A sheet hood protects the motor that sticks out of a positioner's arm. The hood has bare edges; it needs a foot by which it sits on the arm and comes off for motor service.

Origin: motor axis on the arm's outer face, x along the arm, y up.
- Arm: wall 10 mm, its face flat from y = -135 to 135. The motor's opening runs from x = -140 to 90 and y = -105 to 105.
- Hood: 2 mm steel, welded to this piece. Its outside runs from x = -180 to 123 and y = -117 to 117.
- Only the hood's own weight loads it. Spatter and dust must stay out.
- A hand tool must reach the fasteners with the hood in place.
- 300 a year.

A flat frame, laser-cut from 3 mm S235, gives the thin hood a weldable foot. Its window is 287 x 218 mm. That leaves an 8 mm land under the hood's outer edge, 6 mm of it inboard of the sheet, and still clears the whole motor opening.

Above and below, the rim extends 16 mm past the hood to y = ±133. That is as far as the arm's flat allows, with 2 mm to spare. Four M6 button screws stand there at y = ±126. Their 10.5 mm heads clear the hood's wall by nearly 4 mm, and the key comes in square to the arm. At the ends, where there are no screws, 6 mm is enough for the weld.

The screws thread into the 10 mm arm wall, so no nuts are needed inside. The outer upper edge is broken 0.5 mm.

The part in build123d (millimetres):

```python
"""Drive cover rim."""

import math
from dataclasses import dataclass, replace
from types import SimpleNamespace as Size
from build123d import *

EDGE_BREAK = 0.5
PITCH = {3: 0.5, 4: 0.7, 5: 0.8, 6: 1, 8: 1.25, 10: 1.5, 12: 1.75, 16: 2}
CLEARANCE = {3: 3.4, 4: 4.5, 5: 5.5, 6: 6.6, 8: 9, 10: 11, 12: 13.5, 16: 17.5}
COUNTERBORE = {3: 6.2, 4: 7.8, 5: 9.5, 6: 11, 8: 14.5, 10: 18, 12: 20, 16: 26}
DRIVE_COVER = Size(x=(-180, 123), depth=143, chamfer=80, half=117, t=2, bend=2, rim=(6, 16), rim_t=3)
ADD = Mode.ADD
CUT = Mode.SUBTRACT


def point(axis, level, spot=(0, 0)):
    """The point at that level along an axis; spot gives the other two coordinates, in the order x, y, z."""
    coordinates = list(spot)
    coordinates.insert("XYZ".index(axis[-1]), level)
    return Vector(*coordinates)


def on(way, level, spot=(0, 0), turn=0):
    """A place whose z points that way ("+X" to "-Z"), turned about it."""
    across = (0, 1, 0) if way[-1] == "X" else (1, 0, 0)
    return Plane(point(way, level, spot), across, point(way, -1 if way[0] == "-" else 1)).location * Rot(0, 0, turn)


def polar(radius, angle, about=(0, 0)):
    return about[0] + radius * math.cos(math.radians(angle)), about[1] + radius * math.sin(math.radians(angle))


def oblong(u0, u1, v0, v1, r):
    """A rectangle with round corners, as an outline: circles (u, v, r), anticlockwise, that tangents join."""
    return [(u1 - r, v0 + r, r), (u1 - r, v1 - r, r), (u0 + r, v1 - r, r), (u0 + r, v0 + r, r)]


def sketch(axis, level, outline, inset=0.0):
    """The face inside an outline, square to an axis."""
    circles = [(u, v, r - inset) for u, v, r in outline]
    if len(circles) == 1:
        return Face(Wire.make_circle(circles[0][2], Plane(on(axis, level, circles[0][:2], 45))))
    pairs = list(zip(circles, circles[1:] + circles[:1]))
    normals = [math.degrees(math.atan2(b[1] - a[1], b[0] - a[0]) - math.acos((a[2] - b[2]) / math.dist(a[:2], b[:2]))) for a, b in pairs]
    rim = lambda c, angle: point(axis, level, polar(c[2], angle, c[:2]))
    edges = []
    for k, (a, b) in enumerate(pairs):
        sweep_angle = (normals[k] - normals[k - 1]) % 360 - 360 * (a[2] < 0)
        if abs(a[2]) > 1e-6:
            edges.append(Edge.make_three_point_arc(*(rim(a, normals[k - 1] + sweep_angle * f) for f in (0, 0.5, 1))))
        edges.append(Edge.make_line(rim(a, normals[k]), rim(b, normals[k])))
    return Face(Wire(edges))


def prism(axis, outline, start, end, mode=ADD):
    extrude(sketch(axis, start, outline), amount=abs(end - start), dir=point(axis, end - start).normalized(), mode=mode)


def dressed_plate(outline, start, end, both=True):
    """A piece's first feature: a plate along z, with its outline's edges broken on both faces, or on the upper one."""
    prism("Z", outline, start, end)
    levels = edges().group_by(Axis.Z)
    chamfer(levels[-1] + levels[0] if both else levels[-1], EDGE_BREAK)


@dataclass(frozen=True)
class Screws:
    """The screws of one joint. Each place lies where the thread begins, with z toward the head."""
    places: list
    d: int
    grip: float
    length: int
    head: str = "Cap"
    locked: bool = False

    def moved(self, place):
        return replace(self, places=[place * p for p in self.places])

    def seen_from(self, place):
        return self.moved(place.inverse())

    @property
    def depth(self):
        return math.ceil(self.length - self.grip + 1.5 * PITCH[self.d])

    @property
    def threads(self):
        return [{"male": False, "d": self.d, "pitch": PITCH[self.d], "from": list(p.position), "to": list((p * Pos(0, 0, -self.depth)).position)}
                for p in self.places]


def screws(way, level, spots, d, grip, length, head="Cap"):
    return Screws([on(way, level, spot) for spot in spots], d, grip, length, head)


def holes_at(joint, d, start, end):
    with Locations(*[p * Pos(0, 0, (start + end) / 2) for p in joint.places]):
        Cylinder(d / 2, end - start, mode=CUT)


def clearance_holes(joint, sink=0):
    holes_at(joint, CLEARANCE[joint.d], 0, joint.grip)
    if sink:
        holes_at(joint, COUNTERBORE[joint.d], joint.grip, joint.grip + sink)


COVER_SCREWS = screws("+Z", 0, [(x, side * (DRIVE_COVER.half + 9)) for x in (DRIVE_COVER.x[0] + 20, DRIVE_COVER.x[1] - 20) for side in (1, -1)],
                      6, DRIVE_COVER.rim_t, 12, "Button")


def cover_rim_outline():
    c = DRIVE_COVER
    return oblong(c.x[0] - c.rim[0], c.x[1] + c.rim[0], -c.half - c.rim[1], c.half + c.rim[1], 4)


c = DRIVE_COVER
with BuildPart() as rim:
    dressed_plate(cover_rim_outline(), 0, c.rim_t, both=False)
    prism("Z", oblong(c.x[0] + 8, c.x[1] - 8, 8 - c.half, c.half - 8, 8), 0, c.rim_t, CUT)
    clearance_holes(COVER_SCREWS)

result = rim.part
```
